A servo motor that lifts a robot's tool stands on this plate, which must slide to tension the drive belt. On the arm's flat rim, with x from the elbow axis, the motor's axis is at x 65.1 and the belt's other wheel at x 275; the motor needs 2 mm of travel each way. The rim has M4 threads at x 48, y 42 and at x 90, y ±42. An M6 screw at x 48, y -42 has a 10 mm head between heights 12 and 18, as a fixed abutment for tensioning; a steel spacer, 12 mm across and 8 mm long, fills the gap between a 4 mm plate and this head. The motor has a 50 mm spigot and four M4 screws on a 70 mm circle. Motor and brake weigh 1.1 kg, and the belt pulls with 112 N in all. There is room from x 31 to 101, and from x 10 beyond 31 mm to either side. Dry air, 1,000 a year.

Tensioning needs a push along x, and the M6 head is there to push against. So one corner of the plate is bent up into a tab, 16 mm wide and 22 mm high, with an M4 thread at height 15. A screw through it bears on the head and drives the plate back from the far wheel.

With 112 N acting 13 mm above the plate's middle, the tab bends with 1.5 N m. In 4 mm steel that is 34 MPa, far below the 235 MPa yield. The same 4 mm carries the motor.

The plate is 65 x 98 mm. Its four slots give 2 mm each way; three are 4.5 mm wide and the one round the M6 screw is 6.6 mm, so that this screw clamps too. The motor's hole is 50.3 mm. I have it laser-cut, bent once, tapped and zinc plated.

The part in CadQuery (millimetres):

```python
"""Lift plate."""

import math
import cadquery as cq

OUTER_LENGTH = 275
CLEAR = {3: 3.4, 4: 4.5, 5: 5.5, 6: 6.6, 8: 9}
PLATE = 4


def polar(radius, angle):
    return radius * math.cos(math.radians(angle)), radius * math.sin(math.radians(angle))


def circle_of(diameter, count, start=0, x=0):
    """Evenly spaced places on a bolt circle about (x, 0)."""
    return [(x + u, v) for u, v in (polar(diameter / 2, start + 360 * k / count) for k in range(count))]


def both(*places):
    """Each place and its twin across the centre line."""
    return [(x, side * y) for x, y in places for side in (1, -1)]


BIG_MOTOR = dict(frame=60, flange=7, spigot=50, spigot_high=3, circle=70, screws=4, shaft=14, shaft_long=30, shoulder=17, shoulder_high=4, rotor=30, corner=78,
                 key_from=8, end_thread=5, washer=(19, 3))
LIFT_CLAMPS = both((48, 42), (90, 42))
TENSION_POSTS = [LIFT_CLAMPS[1]]
TENSION_THREAD = 6
PANEL_PLAY = 0.3
GT3 = dict(pitch=3, line=0.38, deep=1.14, groove=1.8, back=1.25)
LIFT_STAGE = dict(form=GT3, small=36, large=50, belt=549, wide=10, level=41)  # teeth, the belt's length and width, and its lower edge above the frame's underside
SLOT_PLAY = 4
TAB_WIDE = 16
TAB_HIGH = 22
TAB_OUT = 1
TENSION_LEVEL = 15
LIFT_PLATE = (34, 99, 49)


def pitch_radius(stage, wheel):
    return stage[wheel] * stage["form"]["pitch"] / math.tau


def centres(stage):
    """The centre distance at which a stage's belt lies on its two pulleys."""
    small, large = pitch_radius(stage, "small"), pitch_radius(stage, "large")
    free = stage["belt"] - math.pi * (small + large)
    return round((free + math.sqrt(free ** 2 - 8 * (large - small) ** 2)) / 4, 1)


LIFT_X = OUTER_LENGTH - centres(LIFT_STAGE)


def motor_holes(motor, x=0):
    return circle_of(motor["circle"], motor["screws"], 45, x)


def folded(x, y, wide, thick, reach):
    """A bend of one thickness' radius and its upright flange, on the rear edge of a sheet at x, from y towards -Y."""
    centre = 2 * thick
    u, v = polar(1, -135)
    return (
        cq.Workplane("XZ", origin=(x, y, 0))
        .moveTo(0, 0)
        .threePointArc((2 * thick * u, centre + 2 * thick * v), (-2 * thick, centre))
        .lineTo(-2 * thick, centre + reach)
        .lineTo(-thick, centre + reach)
        .lineTo(-thick, centre)
        .threePointArc((thick * u, centre + thick * v), (0, thick))
        .close()
        .extrude(wide)
    )


def sliding_plate(size, clamps):
    """A plate on four slots, with a tab for the screw that tensions its belt."""
    x0, x1, half = size
    stub, inner = x0 - TAB_OUT, half - TAB_WIDE
    plate = (
        cq.Workplane("XY")
        .polyline([(x1, -half), (stub, -half), (stub, -inner), (x0, -inner), (x0, half), (x1, half)])
        .close()
        .extrude(PLATE)
        .edges("|Z and (>X or >Y)")
        .fillet(5)
    )
    for place in clamps:
        clear = CLEAR[TENSION_THREAD if place in TENSION_POSTS else 4]
        slot = cq.Workplane("XY").center(*place).slot2D(SLOT_PLAY + clear, clear).extrude(PLATE)
        plate = plate.cut(slot)
    plate = plate.union(folded(stub, -inner, TAB_WIDE, PLATE, TAB_HIGH - 2 * PLATE))
    screw = cq.Workplane("YZ", origin=(x0, -clamps[0][1], TENSION_LEVEL)).circle(4 / 2).extrude(-3 * PLATE)
    return plate.cut(screw)


spigot = cq.Workplane("XY").center(LIFT_X, 0).circle((BIG_MOTOR["spigot"] + PANEL_PLAY) / 2).extrude(PLATE)
screws = cq.Workplane("XY").pushPoints(motor_holes(BIG_MOTOR, LIFT_X)).circle(CLEAR[4] / 2).extrude(PLATE)

result = sliding_plate(LIFT_PLATE, LIFT_CLAMPS).cut(spigot).cut(screws)
```
